Wanted: a two-blade propeller for a six-rotor toy drone, turning anticlockwise seen from above.

Measure from the top of the shaft's collar. Above it stands a hexagon, 3 mm across flats and 5.8 mm high, with an M1.6 thread in its end. A 4 mm long screw with a 3.2 mm head, 1.3 mm high, comes from above and needs at least 2.5 mm of thread.

The next shaft is 149 mm away and carries an equal disc. A guard rim starts about 77 mm from the axis, with its ends turned in below the disc; none of it is more than 2.9 mm above the collar. A motor cover reaches 19 mm to one side, and its top is 0.2 mm below the collar.

It has to give 0.56 N at 6,700 rpm on about 6 mN·m. It will hit furniture and fingers. Half the craft's six rotors use it, so 180,000 a year.

Polypropylene bends on impact where a stiffer plastic would snap, so this is a PP injection moulding.

The diameter is 133 mm, which leaves 16 mm to the neighbouring disc and at least 10 mm to the guard's main arc. The chord is greatest, about 20 mm, at 19 mm radius. The blade stands at about 20° there and flattens to about 10° near the tip, where the air meets it faster. Thickness falls from 1.6 mm at the hub to 0.9 mm. The lowest edge still passes about 1.5 mm over the motor cover.

The 6 mm hub has a hexagon socket that narrows from 3.18 to 3.06 mm across flats, so it slips on easily and carries the torque. The screw head is sunk in the hub and clamps 1.2 mm of plastic onto the shaft's end, leaving 2.8 mm in the thread. The thrust is an estimate, still to be measured.

The part in build123d (millimetres):

```python
"""Anticlockwise propeller. The top of the shaft's collar is at z = -8.3; HEX_Z, SHAFT_TOP and PROP_TOP are heights from a level 21.7 below that top."""

import math
from bisect import bisect
from build123d import *

DRAFT = 1.0
HEAD_CLEAR = 3.8
HEX_AF = 3
HEX_Z = 21.7
SHAFT_TOP = 27.5
PROP_SCREW_D = 1.6
PROP_TOP, HUB_D, HUB_RING, HUB_SINK, BLADE_EDGE = 30, 6, 0.6, 1.3, 0.6
BLADE_ROWS = [(0, 5.6, -5.6, -0.8, -0.8, 1.6, 0), (5, 5.9, -6.2, -0.5, -1.7, 1.6, 0.1), (12, 6.5, -9.2, 0, -4.4, 1.4, 0.5), (19, 6.9, -12.3, 0.2, -6.6, 1.2, 0.9), (22, 7, -12.1, 0.2, -6.5, 1.2, 0.9),
              (44, 7.2, -6.6, 0, -3.5, 1, 0.6), (58, 6.9, -3.4, -0.2, -2.1, 0.9, 0.4), (63.5, 5.5, -2.1, -0.4, -1.7, 0.9, 0.2), (66.5, 3.2, -1.5, -0.8, -1.5, 0.9, 0.1)]
UP = (Align.CENTER, Align.CENTER, Align.MIN)


def slope(degrees):
    return math.tan(math.radians(degrees))


def between(rows, x):
    """The row at x, on curves that pass through the given rows, start level and never overshoot."""
    rates = [[(v - u) / (b[0] - a[0]) for u, v in zip(a[1:], b[1:])] for a, b in zip(rows, rows[1:])]
    slopes = [[0] * len(rates[0]), *([2 * p * q / (p + q) if p * q > 0 else 0 for p, q in zip(a, b)] for a, b in zip(rates, rates[1:])), rates[-1]]
    k = min(max(bisect([row[0] for row in rows], x) - 1, 0), len(rows) - 2)
    h = rows[k + 1][0] - rows[k][0]
    t = (x - rows[k][0]) / h
    return [(1 + 2 * t) * (1 - t) ** 2 * a + t * (1 - t) ** 2 * h * p + t * t * (3 - 2 * t) * b + t * t * (t - 1) * h * q for a, b, p, q in zip(rows[k][1:], rows[k + 1][1:], slopes[k], slopes[k + 1])]


def stations(start, end, step):
    count = round(abs(end - start) / step)
    return [start + (end - start) * k / count for k in range(count + 1)]


def cone(d, z0, z1, at=(0, 0), draft=DRAFT):
    """A round boss or pin, d across at z0, that widens by its draft toward z1."""
    base, length = Plane((*at, z0), z_dir=(0, 0, z1 - z0)), abs(z1 - z0)
    return Solid.make_cone(d / 2, d / 2 + length * slope(draft), length, base) if draft else Solid.make_cylinder(d / 2, length, base)


def blade_row(r, sense):
    """Leading and trailing edge, thickness and camber at a radius; the second blade lies at negative radii."""
    lead, trail, high, low, thick, camber = between(BLADE_ROWS, abs(r))
    way = sense * math.copysign(1, r)
    edges = sorted([Vector(r, way * lead, high), Vector(r, way * trail, low)], key=lambda p: p.Y)
    return *edges, thick, camber


def blade_radii():
    tip = BLADE_ROWS[-1][0]
    half = [tip * (t + 0.1 * math.sin(math.pi * t) ** 2 * (2 * t - 0.6)) for t in stations(0, 1, 1 / 16)]
    return [-r for r in half[:0:-1]] + half


sense = 1

faces, rise = [], Vector(0, 0, 1)
for r in blade_radii():
    a, b, thick, camber = blade_row(r, sense)
    back, belly = (Edge.make_bezier(a + rise * way * BLADE_EDGE / 2, (a + b) / 2 + rise * (2 * camber + way * (thick - BLADE_EDGE / 2)), b + rise * way * BLADE_EDGE / 2) for way in (1, -1))
    faces.append(Face(Wire([back, Edge.make_line(back @ 1, belly @ 1), belly.reversed(), Edge.make_line(belly @ 0, back @ 0)])))
with BuildPart() as prop:
    loft(faces)
    # hub, with a sunk screw above and a hexagon socket below
    add([cone(HUB_D, HEX_Z - PROP_TOP + 0.1, -0.9), cone(HUB_D - 0.2, HUB_RING, -0.9)])
    with Locations((0, 0, 1)):
        CounterBoreHole(PROP_SCREW_D / 2 + 0.1, HEAD_CLEAR / 2, HUB_SINK + 1)
    with BuildSketch(Plane.XY.offset(HEX_Z - PROP_TOP)):
        RegularPolygon(HEX_AF / 2 + 0.09, 6, major_radius=False)
    extrude(amount=SHAFT_TOP - HEX_Z, taper=0.6, mode=Mode.SUBTRACT)
    with Locations((0, 0, HEX_Z - PROP_TOP)):
        Cone(2, 1.3, 0.7, align=UP, mode=Mode.SUBTRACT)

result = prop.part
```
